This part holds the outer end of an idler's axle in a crawler's tensioning fork. Measure outward from the belt's middle.

- Fork plate: from 38.76 to 41.8 mm, with a laser-cut 36 mm hole on the axle's line and four countersunk M4 holes on a 52 mm circle, sunk from outside.
- A fixed side plate lies 0.2 mm beyond the fork plate, and the fork slides along it. Nothing may stand proud.
- Axle: 11.99 mm across, ending at 38 mm, with an M4 thread in its end.
- A 16 mm seal sleeve on the axle ends at 32.5 mm, and your part must press on it.
- The idler turns around you. Its recess is 64 mm across, with the floor at 32 mm.

It takes 375 N across the axle, in silty water. We build 100 a year.

There are barely 10 mm between the sleeve and the side plate, so the part is a flat turned disc with everything nested in it. Aluminium 6061-T6 is enough: the axle presses on its socket with 375 / (12 × 5.5) = 5.7 MPa. Anodising protects it from the water.

The 62 mm flange runs 1 mm inside the idler's recess. It is 5.5 mm thick, which gives the four M4 screws their thread, and its back stays 1.3 mm off the recess's floor. A 16 mm boss reaches on to 32.5 mm and presses only on the sleeve.

A 35.7 mm spigot centres the disc in the laser-cut hole and stops 0.5 mm below the plate's outer face. The socket, 12.03 mm across and 6 mm deep, leaves a 2.8 mm floor. That is just enough to sink an M4 head flush, and its screw pulls the axle in.

The model, in CadQuery:

```python
"""Axle flange. z runs outward from the middle of the track."""

import cadquery as cq

PLATE_T = 3.04  # 11 gauge: side plates, fork plates, pod brackets
EDGE = 0.5  # lead-in chamfer
CLEAR = {2: 2.4, 3: 3.4, 4: 4.5, 5: 5.5, 6: 6.6}
SINK_D = 9  # countersink of ISO 10642 M4
HALF = 42  # from the middle of a track to the inside of its plates
IDLER_BEARING, AXLE_SHOULDER = (12, 28, 8, 17.1), 16.5  # 6001 with C3 clearance: bore, outside, width, inner ring; its inner face
SLEEVE_L = 8
FORK_PLAY = 0.2  # to each side plate, with the clamp screws eased
FORK_OUT = HALF - FORK_PLAY
FORK_IN = FORK_OUT - PLATE_T
FORK_PILOT = 36
FORK_PCD = 52
AXLE_D, AXLE_END = 16, 38
AXLE_FLANGE_D, AXLE_FLANGE_T, AXLE_PILOT_L = 62, 5.5, 2.5


def section_of(points):
    """The half section of a round piece, from (diameter, z) points."""
    return cq.Workplane("XZ").polyline([(d / 2, z) for d, z in points]).close()


AXLE_BEARING_OUT = AXLE_SHOULDER + IDLER_BEARING[2]
AXLE_SEAT, AXLE_BOSS = IDLER_BEARING[0] + 0.03, AXLE_BEARING_OUT + SLEEVE_L  # reamed; the bosses clamp sleeves and inner rings
FORK_SPIGOT, AXLE_FLANGE_OUT = FORK_PILOT - 0.3, FORK_IN + AXLE_PILOT_L  # in a laser-cut hole
AXLE_SOCKET = [(AXLE_SEAT + 0.6, AXLE_BOSS), (AXLE_SEAT, AXLE_BOSS + 0.3), (AXLE_SEAT, AXLE_END + 0.5)]
AXLE_FLANGE_BACK = [(AXLE_D, AXLE_BOSS), (AXLE_D, FORK_IN - AXLE_FLANGE_T), (AXLE_FLANGE_D - 2 * EDGE, FORK_IN - AXLE_FLANGE_T), (AXLE_FLANGE_D, FORK_IN - AXLE_FLANGE_T + EDGE)]
AXLE_FLANGE_FRONT = [(FORK_SPIGOT - 2 * EDGE, AXLE_FLANGE_OUT), (FORK_SPIGOT, AXLE_FLANGE_OUT - EDGE), (FORK_SPIGOT, FORK_IN), (AXLE_FLANGE_D, FORK_IN)]

flange = section_of(
    [*AXLE_FLANGE_BACK, *AXLE_FLANGE_FRONT[::-1], (0, AXLE_FLANGE_OUT), (0, AXLE_SOCKET[-1][1]), *AXLE_SOCKET[::-1]]
).revolve(360, (0, 0), (0, 1))

result = (
    flange.copyWorkplane(cq.Workplane("XY", origin=(0, 0, AXLE_FLANGE_OUT)))
    # for the axle's end screw, whose head must stay clear of the side plate
    .pushPoints([(0, 0)])
    .cskHole(CLEAR[4], SINK_D, 90)
    .polarArray(FORK_PCD / 2, 45, 360, 4)
    .hole(4)
)
```
